- Passes drive torque from a gearmotor's shaft to a moulded wheel of glass-filled polypropylene: 6 N m rated, 10 N m peak, both ways.
- Shaft: 12 mm, with two flats 10 mm apart that run 15.7 mm out from a shoulder.
- The wheel's web lies 16 mm out from that shoulder. An M6 screw in the shaft's end pulls the web inward, and this part takes the clamping force between web and shoulder.
- The wheel's hub has room for a part up to 30 mm across. The pocket in it can follow the part's shape.
- Keep the pressure on the plastic below 25 MPa.
- Wet grass and fertiliser.
- Two to a mower: 120,000 a year.

If the plastic sat on the shaft's flats directly, 10 N m would press on their edges with almost 90 MPa. A metal sleeve spreads that load. As a hexagon 22 mm across flats and 16 mm long, it presses on the wheel with about 11 MPa, taking the pressure to rise from the middle of each face to its end.

The length equals the distance from shoulder to web, so the clamping force runs from the web through metal and spares the plastic pocket. Corners are rounded to 1.8 mm to spare the plastic from notches. The bore is 12.1 mm with flats 10.1 mm apart, which slides on by hand.

The section is the same from end to end, which is ideal for pressing powder. Sintering gives hexagon and flats in one step, where broaching solid bar would take several. Stainless powder stands the wet.

CAD program (CadQuery, mm):

```python
"""Wheel hex."""

import math
import cadquery as cq

CORNER_R = 1.8

AXLE_D = 12
AXLE_FLATS = 10
HEX_AF = 22
HEX_L = 16


def flatted(d, across, length):
    """A shaft end, or its bore, with two flats."""
    flats = cq.Workplane("XY").rect(across, 2 * d).extrude(length)
    return cq.Workplane("XY").circle(d / 2).extrude(length).intersect(flats)


sleeve = (
    cq.Workplane("XY")
    .polygon(6, HEX_AF / math.cos(math.radians(30)))
    .extrude(HEX_L)
    .edges("|Z")
    .fillet(CORNER_R)
    .cut(flatted(AXLE_D + 0.1, AXLE_FLATS + 0.1, HEX_L))
)

result = sleeve
```
